Twelve followers, six each side of a fixed middle, must be spread evenly from 23 to 32 mm pitch by one rotating part making less than a turn. Measured along its axis from the middle, a floating 12 × 24 × 6 bearing lies from −227.5 to −221.5, a pair of 15 × 32 × 9 angular-contact bearings from 210 to 228 with an M15 × 1 locknut behind them, and a keyed pulley of 12 mm bore from 240 to 259; a 6 mm stop pin crosses at −216, at right angles to the followers at mid swing. The follower rollers are 8 mm in diameter and fill radii 13 to 18 mm, their end collars reach in to 12 mm, a jam can put 650 N on the innermost one, the pitch changes every 10 s over two shifts, and 20 parts are made a year.

I use a barrel cam with a helical groove for each follower, its lead proportional to the follower's distance from the middle. The barrel is 36 mm in diameter, so the whole roller width stands in the groove. A working swing of 305° plus run-outs stays under a turn, so no groove meets its neighbour. The outer groove then slopes at atan(10.1 / 15.5) = 33°.

Grooves are 7 mm deep and 8.05 to 8.08 mm wide. The steeper ones are wider because a helix steepens, and so narrows, towards the roller's inner edge. The barrel is 402 mm long, enough for the outer grooves' entry holes at ±193 mm.

42CrMo4 is turned, keyed and grooved on an index head. Nitriding hardens the groove flanks against rolling wear without a quench that would bend a part 487 mm long. The journals are ground last.

The model, in FreeCAD:

```python
"""X cam."""

import math
import FreeCAD as App
import Part
from FreeCAD import Vector

COLUMNS = 13
COLUMN_RANKS = [i - (COLUMNS - 1) / 2 for i in range(COLUMNS)]  # pitches from the middle
X_RANGE = (23, 32)
LEAD_IN = 0.5
PRESS_TIGHT = 0.02
SHORT_ENDS = (-221, 221)
DRIVE_PLATE_T = 8
MOTOR_PLATE_T = 10
IDLE_SEAT_DEPTH = 7
HUB_L = 14
HUB_SHOULDER = 3
CAM_D, CAM_SWING, GROOVE_OVERRUN = 36, 305, 5
GROOVE_END = CAM_SWING / 2 + GROOVE_OVERRUN
GROOVE_PLAY, GROOVE_DEPTH, GROOVE_R = 0.05, 7, 2  # the roller's play as milled in tempered steel; nitriding takes 0.01 to 0.02 of it
GROOVE_END_D, GROOVE_END_DEPTH = 8.5, GROOVE_DEPTH + 0.3  # the cutter's entry at both ends of a groove
X_BARREL = 402
BARREL_SECTOR = 30
CENTRE_DEPTH, CENTRE_ANGLE = 3, 60
DRIVE_BEARING, IDLE_BEARING = (15, 32, 9), (12, 24, 6)  # 7002 and 6901: bore, outside, width
DRIVE_NECK_D, IDLE_NECK_D, JOURNAL_TIGHT, IDLE_FLOAT = 20, 15, 0.01, 0.5
BEARING_START = HUB_SHOULDER - HUB_L  # like PULLEY_START, from the drive end in SHORT_ENDS, at 221
PULLEY_START = DRIVE_PLATE_T + MOTOR_PLATE_T + 1
INPUT_D, INPUT_PLAY = 12, 0.02
KEY_W, KEY_L, KEYSEAT_DEPTH = 4, 14, 2.5  # DIN 6885 A
STOP_PIN_D = 6
STOP_PIN_INSET = 5
ROLLER_D = 8
ROLLER_W = 5
GROOVE_PITCH_R = (CAM_D - ROLLER_W) / 2  # the middle of the roller's width
PULLEY_W = 19
CLEAR = 1  # how far a drill starts outside the metal
HELIX_SPANS = 15


def drill(part, points, normal, d, depth):
    """The part with holes, whose depth counts from the points."""
    return part.cut([Part.makeCylinder(d / 2, depth + CLEAR, p - normal * depth, normal) for p in points])


REAR = Vector(0, 1, 0)
UP = Vector(0, 0, 1)


def cam_rate(pitch_range):
    """Millimetres of pitch for a degree of the cam."""
    return (pitch_range[1] - pitch_range[0]) / CAM_SWING


def groove_z(rank, pitch_range, angle):
    """Where a groove lies along the cam at an angle from its middle."""
    return rank * (sum(pitch_range) / 2 + angle * cam_rate(pitch_range))


def groove_slope(rank, pitch_range, radius=GROOVE_PITCH_R):
    return math.atan(math.degrees(rank * cam_rate(pitch_range)) / radius)


def groove_width(rank, pitch_range):
    """At the roller's middle. A groove is steeper, and so narrower, at the roller's inner edge, where it must still leave the play."""
    twist = groove_slope(rank, pitch_range, GROOVE_PITCH_R - ROLLER_W / 2) - groove_slope(rank, pitch_range)
    return (ROLLER_D + GROOVE_PLAY) / math.cos(twist)


def cam_steps(ends, barrel, pulleys):
    """Diameter, start and end of each step, from the idle journal to the input."""
    idle, drive = ends
    return [(IDLE_BEARING[0] + JOURNAL_TIGHT, idle - IDLE_SEAT_DEPTH, idle - IDLE_FLOAT),
            (IDLE_NECK_D, idle - IDLE_FLOAT, -barrel / 2),
            (CAM_D, -barrel / 2, barrel / 2),
            (DRIVE_NECK_D, barrel / 2, drive + BEARING_START),
            (DRIVE_BEARING[0], drive + BEARING_START, drive + PULLEY_START),
            (INPUT_D - INPUT_PLAY, drive + PULLEY_START, drive + PULLEY_START + pulleys * PULLEY_W)]


def cam_profile(steps):
    """(Diameter, z) from centre hole to centre hole; each step is chamfered on the side away from the barrel."""
    low, high, centre_d = steps[0][1], steps[-1][2], 2 * CENTRE_DEPTH * math.tan(math.radians(CENTRE_ANGLE / 2))
    profile = [(0, low + CENTRE_DEPTH), (centre_d, low)]
    for d, start, end in steps:
        profile += [(d - 2 * LEAD_IN, start), (d, start + LEAD_IN)] if start < 0 else [(d, start)]
        profile += [(d, end - LEAD_IN), (d - 2 * LEAD_IN, end)] if end > 0 else [(d, end)]
    return profile + [(centre_d, high), (0, high - CENTRE_DEPTH)]


def keyseats(ends, pulleys):
    return [ends[1] + PULLEY_START + (k + 0.5) * PULLEY_W for k in range(pulleys)]


def groove_path(rank, pitch_range):
    """The helix of the roller's middle, as one smooth curve that starts on the X axis."""
    points = []
    for k in range(HELIX_SPANS + 1):
        angle = math.copysign(2 * GROOVE_END, rank) * k / HELIX_SPANS
        turn = math.radians(angle)
        points.append([Vector(GROOVE_PITCH_R * math.cos(turn), GROOVE_PITCH_R * math.sin(turn),
                              rank * angle * cam_rate(pitch_range))])
    helix = Part.BezierCurve()
    helix.interpolate(points)
    return Part.Wire([helix.toBSpline().toShape()])


def groove_section(rank, pitch_range):
    """Across the groove at the start of its helix, with the inner corners rounded."""
    slope = groove_slope(rank, pitch_range)
    half_w = groove_width(rank, pitch_range) / 2
    inner = GROOVE_PITCH_R + ROLLER_W / 2 - GROOVE_DEPTH
    outer = inner + GROOVE_DEPTH + 1
    bulge = GROOVE_R * (1 - math.sqrt(0.5))

    def at(radius, across):
        return Vector(radius, -across * math.sin(slope), across * math.cos(slope))

    a, b = at(outer, -half_w), at(inner + GROOVE_R, -half_w)
    c, d = at(inner, GROOVE_R - half_w), at(inner, half_w - GROOVE_R)
    e, f = at(inner + GROOVE_R, half_w), at(outer, half_w)
    return Part.Wire([Part.LineSegment(a, b).toShape(),
                      Part.Arc(b, at(inner + bulge, bulge - half_w), c).toShape(),
                      Part.LineSegment(c, d).toShape(),
                      Part.Arc(d, at(inner + bulge, half_w - bulge), e).toShape(),
                      Part.LineSegment(e, f).toShape(),
                      Part.LineSegment(f, a).toShape()])


def groove(rank, pitch_range):
    """The room of one helical groove, whose lead goes with its rank."""
    first = -math.copysign(GROOVE_END, rank)
    room = groove_path(rank, pitch_range).makePipeShell([groove_section(rank, pitch_range)], True, True)
    room.Placement = App.Placement(Vector(0, 0, groove_z(rank, pitch_range, first)), App.Rotation(UP, first))
    return room


def keyseat(z):
    """The room of one round-ended keyseat in the input."""
    x, y, straight = INPUT_D / 2 - KEYSEAT_DEPTH, KEY_W / 2, (KEY_L - KEY_W) / 2
    a, b = Vector(x, -y, z - straight), Vector(x, y, z - straight)
    c, d = Vector(x, y, z + straight), Vector(x, -y, z + straight)
    slot = Part.Wire([Part.Arc(a, Vector(x, 0, z - KEY_L / 2), b).toShape(),
                      Part.LineSegment(b, c).toShape(),
                      Part.Arc(c, Vector(x, 0, z + KEY_L / 2), d).toShape(),
                      Part.LineSegment(d, a).toShape()])
    return Part.Face(slot).extrude(Vector(KEYSEAT_DEPTH, 0, 0))


ends = SHORT_ENDS
barrel = X_BARREL
pulleys = 1
ranks = COLUMN_RANKS
pitch_range = X_RANGE

moving = [rank for rank in ranks if rank]
grooves = [groove(rank, pitch_range) for rank in moving]
steps = cam_steps(ends, barrel, pulleys)
outline = [Vector(d / 2, 0, z) for d, z in cam_profile(steps)]
half = Part.Face(Part.makePolygon(outline + outline[:1]))
sectors = [half.rotated(Vector(0, 0, 0), UP, start).revolve(Vector(0, 0, 0), UP, BARREL_SECTOR)
           for start in range(0, 360, BARREL_SECTOR)]
body = sectors[0].multiFuse(sectors[1:])
body = body.cut(grooves)
for angle in (-GROOVE_END, GROOVE_END):
    way = Vector(math.cos(math.radians(angle)), math.sin(math.radians(angle)), 0)
    mouths = [way * (CAM_D / 2) + Vector(0, 0, groove_z(rank, pitch_range, angle)) for rank in moving]
    body = drill(body, mouths, way, GROOVE_END_D, GROOVE_END_DEPTH)
body = drill(body, [Vector(0, IDLE_NECK_D / 2, ends[0] + STOP_PIN_INSET)], REAR, STOP_PIN_D - PRESS_TIGHT, IDLE_NECK_D + CLEAR)
body = body.cut([keyseat(z) for z in keyseats(ends, pulleys)])

result = body
Part.show(result)
```
